A 5 mm wire rope takes the pull on a robot's tether. It runs beside the rubber bend guard that protects the tether, and must slide freely there while the guard itself stays unloaded.

The guard's straight neck is 25 mm across and 56 mm long. Two worm-drive clips, each 12 mm wide, are drawn tight round it, centred 11 and 42 mm from the start of the neck. Design what lies under these clips and lets the rope through. It has to stay in place by their grip alone, and mustn't cut the rope or let the clips pinch it.

The rope's end fittings are put on afterwards. Wet, gritty, hosed down. Twelve a year.

A length of plain tube does all of this: stainless 304, 8 mm outside and 6 mm inside, sawn to 46 mm.

The bore gives the 5 mm rope 1 mm of play, so it slides even with some grit in it. The 1 mm wall keeps the clips' squeeze off the rope.

The clips cover 5 to 48 mm of the neck. The tube starts at 3.5 mm and ends at 49.5 mm, so it stands 1.5 mm out of each clip: neither band can touch the rope, and the tube stays within the neck.

Sawing leaves sharp mouths that would fray the rope. Tumbling rounds them, and passivating follows. Since the end fittings come later, the tube is simply threaded on and needs no slit.

The model, in CadQuery:

```python
"""Rope guide. A length of tube under the two clips, in which the rope slides.

z runs along the neck; z = 0 is the tube's start, 3.5 mm from the start of the neck."""

import cadquery as cq

ROPE_GUIDE = (6, 8, 46)


def make_ring(inside, outside, high):
    """A plain tube about z, from z = 0 up; inside and outside are diameters."""
    return cq.Workplane("XY").circle(outside / 2).circle(inside / 2).extrude(high)


result = make_ring(*ROPE_GUIDE)
```
